- Job: close the back of a bench instrument over its electronics, and let a 40 mm fan draw air through at least 1,500 mm² of openings.
- Datum: x from the centreline, y rearward, z up from the bench.
- Main cover: its open rear edge curves in side view through (y 32, z 0), (122, 162) and (181, 371). Its wall is 3.4 mm thick. From y 47 to 200 its sides stand 149 mm from the centreline at z 14, and lean in by 3° above that. This cover tucks inside that edge.
- Support at the front: a slot 64 mm wide in a sheet plate, at y 153, with its lower edge at z 263.
- Support at the rear: a flange with its top at z 172 and two M3 screws from below, at x ±60, y 279.
- A drawer panel 264 mm wide, up to z 123, pulls out rearward. Sockets and a switch above it, up to z 172, stay reachable.
- Load: 100 N down on the roof at y 208.
- Room: x ±185, y up to 320.
- Wiped with 70% ethanol; 200 a year.

The cover is curved both ways and needs many vents, bosses and a clean outside, so it is injection moulded in flame-retardant ABS with a 3 mm wall.

Its front edge tucks 4 mm under the main cover's edge, which hides the joint. In the middle the roof runs on as a tongue about 61 mm wide, which rests in the 64 mm slot. The tongue takes 100 x (279 - 208) / (279 - 153) = 56 N of the load, and the rear flange takes the rest. The two screws there enter brass inserts in 9 mm pillars, which stand on the flange. The pillars are cored deeper than the inserts, so that the roof above them stays near wall thickness.

Each side has three rows of 17 holes, of 6, 5 and 4 mm, about 2,050 mm² in all. They point sideways, so the tool needs a slide on each side.

The rear opening clears the drawer panel by at least 2.8 mm on each side and ends at z 172.

The part in CadQuery (millimetres):

```python
"""Rear cover."""

import math
import cadquery as cq

SIDES = (-1, 1)

WALL = 3
SKIRT = 14  # lower edge above the bench
LEAN = math.tan(math.radians(3))
FLANK = [(141, -295), (149, 47), (149, 200)]  # the main cover's half width along its skirt
DECK, DECK_CROWN = 141, 0.00037  # the top falls by crown times x squared
SWEEP = [(-71, DECK), (12, 227), (116, 410)]
BACK = [(181, 371), (122, 162), (32, 0)]
TAIL = [(130, 280), (286, 187), (288.5, 0)]
BULGE = [(SKIRT, 47, 135, 151), (140, 116, 178, 144), (280, 164, 216, 137)]  # height, start, widest place, half width at the tail
BULGE_OUT, TAIL_TAPER = 15, 0.18
VENT_ROWS = {6: [(72, 27), (127.5, 133), (165.5, 232)], 5: [(88, 28.5), (141, 130.5), (177.5, 225)], 4: [(104, 30), (154, 128), (189, 218.5)]}
VENTS = 17
PANEL_X = 132
PANEL_TOP = 172
TONGUE = 64
TAIL_INSERTS = [(s * 60, 279) for s in SIDES]


def boss(d, start, end, places):
    """A moulded or cast cylinder: d at its start, widening by one degree."""
    height = abs(end - start)
    grown = d / 2 + height * math.tan(math.radians(1))
    cone = cq.Solid.makeCone(d / 2, grown, height, cq.Vector(0, 0, start), cq.Vector(0, 0, end - start))
    return cq.Workplane("XY").pushPoints(places).eachpoint(cone)


def crowned(profile, crown, reach):
    """A side profile drawn across the product, falling away to both sides."""
    wire = profile.val()
    sections = [wire.moved(cq.Location((x, 0, -crown * x * x))) for x in (-reach, 0, reach)]
    return cq.Workplane(obj=cq.Solid.makeLoft(sections))


def arc(points):
    return cq.Edge.makeThreePointArc(*[cq.Vector(*p) for p in points])


def half_width(y, z):
    along = (y - FLANK[0][1]) / (FLANK[2][1] - FLANK[0][1])
    return arc(FLANK).positionAt(along).x - (z - SKIRT) * LEAN


def shoulder(inset):
    profile = (
        cq.Workplane("YZ")
        .moveTo(-310, 0)
        .lineTo(*BACK[2])
        .threePointArc(BACK[1], BACK[0])
        .lineTo(*SWEEP[2])
        .threePointArc(SWEEP[1], SWEEP[0])
        .lineTo(-310, DECK)
        .close()
        .offset2D(-inset, "intersection")
    )
    return crowned(profile, DECK_CROWN, 180)


def tail_body(inset):
    sections = []
    for z, start, widest, end in BULGE:
        x = half_width(start, z) - inset
        flank = [(x - 13, start - 22), (x - WALL - 1, start), (x + BULGE_OUT, widest), (end - inset, TAIL[2][0] + 1)]
        left, right = [
            cq.Edge.makeSpline(
                [cq.Vector(s * x, y, z - inset) for x, y in flank],
                tangents=[cq.Vector(s * 0.45, 1, 0), cq.Vector(-s * TAIL_TAPER, 1, 0)],
            )
            for s in SIDES
        ]
        rear = cq.Edge.makeLine(right.endPoint(), left.endPoint())
        front = cq.Edge.makeLine(left.startPoint(), right.startPoint())
        sections.append(cq.Wire.assembleEdges([right, rear, left, front]))
    profile = cq.Workplane("YZ").polyline([(0, 0), *TAIL[::-1], (0, TAIL[0][1])]).close()
    if inset:
        profile = profile.offset2D(-inset, "intersection")
    return cq.Workplane(obj=cq.Solid.makeLoft(sections)).intersect(crowned(profile, DECK_CROWN, 180))


def tail_opening():
    bottom = PANEL_X + 5
    top = bottom - PANEL_TOP / math.tan(math.radians(89))
    return (
        cq.Workplane("XZ", origin=(0, 275, 0))
        .polyline([(-bottom, 0), (bottom, 0), (top, PANEL_TOP), (-top, PANEL_TOP)])
        .close()
        .extrude(-80)
    )


room = tail_body(WALL).cut(boss(9, PANEL_TOP, PANEL_TOP + 22, TAIL_INSERTS))

# the roof runs on, and rests in a slot of the back plate
tongue = cq.Workplane("XY", origin=(0, 156, 240)).rect(TONGUE, 20).extrude(40, taper=3)

insert_holes = cq.Workplane("XY", origin=(0, 0, PANEL_TOP)).pushPoints(TAIL_INSERTS).circle(4 / 2).extrude(6)

cover = (
    tail_body(0)
    .cut(shoulder(4).cut(tongue))
    .cut(room)
    .cut(tail_opening())
    .cut(insert_holes)
    .cut(boss(3.5, PANEL_TOP + 14.5, PANEL_TOP + 5, TAIL_INSERTS))
)
for d, row in VENT_ROWS.items():
    places = arc(row).positions([k / (VENTS - 1) for k in range(VENTS)])
    cover = cover.cut(
        cq.Workplane("YZ").pushPoints([(p.x, p.y) for p in places]).circle(d / 2).extrude(180, both=True)
    )

result = cover
```
